Hand-turned sleeve that locks a folding rotor arm. It draws the arm's hinged half against a fixed fork. Distances run outward from their contact face, in mm.

- Fork: external thread M40 x 1.5, from -14 to 0.
- Hinged half: 38.2 diameter at the face and again on a flange from 35 to 42. The pull acts on the flange's outer side.
- O-ring 34 x 2 in a 35 diameter groove at 38.5. Its friction must stop the sleeve backing off.
- Beyond the flange: a 28.6 diameter tube, with a stop ring at 58.
- Unscrewed, the sleeve must clear the face and still cover the O-ring.
- The sleeve must centre the hinged half.
- Moment at the face: 26 N m.
- Rain and grit; 400 a year.

One sleeve has to clamp, centre and grip an O-ring, all on one axis. I turn it from 6061-T6 tube in one chucking, so thread and bore run true to each other.

The thread starts 12 mm behind the contact face, which gives eight turns of mesh. Nine turns move the sleeve 13.5 mm, up to the stop ring, and clear the face by 1.5 mm. The 38.4 mm bore centres the flange with 0.1 mm a side and squeezes the O-ring by 0.3 mm. A lip 2.5 mm thick with a 31.75 mm mouth pulls on the flange and passes the tube.

The outside is 44 mm, leaving 2 mm of metal over the thread. Five grooves, 5 mm wide, take weight out of the plain length and leave a 1 mm wall. Even if that wall took the whole moment as a tube, 26 N m over 1,190 mm³ is 22 MPa.

The part in build123d (millimetres):

```python
"""Collar, along X and outward to +X; the contact face is at x = 20."""

from build123d import *

FORK_D = 40
KNUCKLE_END = 62
COLLAR_D = 44
COLLAR_BORE = 38.4
COLLAR_START = 8
COLLAR_LIP = 2.5
COLLAR_MOUTH = 31.75
COLLAR_THREAD = 15
COLLAR_END = KNUCKLE_END + COLLAR_LIP
GROOVE_D, GROOVE_W, GROOVE_PITCH = 40.4, 5, 7
GROOVES = [COLLAR_START + COLLAR_THREAD + 3 + i * GROOVE_PITCH for i in range(5)]
CUT = Mode.SUBTRACT


def outline(points, plane=Plane.XY):
    """A polygon through (x, y) or (x, y, corner radius)."""
    with BuildSketch(plane) as shape:
        Polygon(*[p[:2] for p in points], align=None)
        for p in points:
            if len(p) > 2:
                fillet(shape.vertices().sort_by_distance(p[:2])[0], p[2])
    return shape.sketch


def spin_along(profile, place=Pos()):
    """Revolves a half section (radius, x) about the X axis of that place."""
    add(revolve(outline([(x, r) for r, x in profile]), Axis.X, mode=Mode.PRIVATE).moved(place))


def groove(span, d):
    """Round the X axis, down to this diameter."""
    revolve(outline([(span[0], d / 2), (span[1], d / 2), (span[1], d), (span[0], d)]), Axis.X, mode=CUT)


COLLAR_OUTSIDE = [(COLLAR_D / 2 - 0.4, COLLAR_START), (COLLAR_D / 2, COLLAR_START + 0.4), (COLLAR_D / 2, COLLAR_END - 1), (COLLAR_D / 2 - 1, COLLAR_END)]

end = COLLAR_START + COLLAR_THREAD
with BuildPart() as collar:
    spin_along([*COLLAR_OUTSIDE, (COLLAR_MOUTH / 2, COLLAR_END), (COLLAR_MOUTH / 2, KNUCKLE_END), (COLLAR_BORE / 2, KNUCKLE_END), (COLLAR_BORE / 2, end),
                (FORK_D / 2, end), (FORK_D / 2, COLLAR_START)])  # M40 x 1.5, under a knurled band
    for x in GROOVES:
        groove((x, x + GROOVE_W), GROOVE_D)

result = collar.part
```
